- Pushes a spent cartridge out of a needle-free injector, then blocks the holes of the locking jaws so that these can't fall inward.
- Datum: the nose's front face; distances run back from it.
- The nose's bore is 12.1 mm for the first 17 mm, then 14 mm. Three 4 mm jaws enter at 12.5 mm.
- The cartridge's rear end, 12 mm across with a 6.5 mm bore, is 25 mm back when loaded. It must be pushed out flush with the face.
- A 6 mm rod slides through the sleeve at every shot.
- A ring magnet, 13.5 × 8.5 × 4 mm, rides at the rear for a position sensor. A spring, 10.4 to 11.8 mm across, presses on it with 1.5 to 4.5 N.
- No lubricant, as sterile parts pass here.
- 120 a year.

With only 1.5 N left at the end of the stroke, the sleeve must slide easily and dry. Acetal does that against steel, and it doesn't disturb the magnet's field. The part is round throughout, so it is turned.

The front is 11.9 mm across and 17 mm long, as long as the nose's narrow bore. A 13.8 mm collar behind it then meets the bore's step just as the front face comes flush. The cartridge is right out, and the sleeve covers the jaws' holes.

The 6.3 mm bore clears the rod by 0.15 mm all round. Behind the collar, a tail of 8.58 mm takes the magnet with a light press fit. Tail and magnet are both 4 mm long, so the spring bears on the magnet and holds it against the collar. The whole sleeve is 25 mm long.

CAD program (build123d, mm):

```python
"""Trigger sleeve. Pushes the spent cartridge right out, and then keeps the jaws from falling into the bore.
Z runs back from the sleeve's own front face, which lies 25 mm behind the nose's when loaded."""

from math import acos, sin, tan
from build123d import *

HOME = Location()


def outline(points):
    """A face from corners (u, v) or (u, v, radius)."""
    ends = []
    for before, corner, after in zip(points[-1:] + points[:-1], points, points[1:] + points[:1]):
        p = Vector(corner[:2])
        if len(corner) == 2 or not corner[2]:
            ends.append((p, None, p))
            continue
        a, b = (Vector(before[:2]) - p).normalized(), (Vector(after[:2]) - p).normalized()
        half, r = acos(a.dot(b)) / 2, corner[2]
        ends.append((p + a * (r / tan(half)), p + (a + b).normalized() * (r / sin(half) - r), p + b * (r / tan(half))))
    edges = []
    for (start, middle, end), following in zip(ends, ends[1:] + ends[:1]):
        if middle is not None:
            edges.append(Edge.make_three_point_arc(start, middle, end))
        if (following[0] - end).length > 1e-6:
            edges.append(Edge.make_line(end, following[0]))
    return Face(Wire(edges))


def turned(profile, place=HOME, mode=Mode.ADD):
    """Revolves a profile of (radius, z) about the z of a place."""
    revolve((Plane.XZ * outline(profile)).moved(place), Axis(place.position, Plane(place).z_dir), mode=mode)


TRIGGER_L = 21
COLLAR_L = 4
TAIL_L = 4
TAIL_D = 8.58

neck, end = TRIGGER_L - COLLAR_L, TRIGGER_L + TAIL_L
with BuildPart() as p:
    turned([(3.15, 0), (5.45, 0), (5.95, 0.5), (5.95, neck), (6.9, neck), (6.9, TRIGGER_L), (TAIL_D / 2, TRIGGER_L), (TAIL_D / 2, end - 0.3), (TAIL_D / 2 - 0.3, end), (3.45, end), (3.15, end - 0.3)])

result = p.part
```
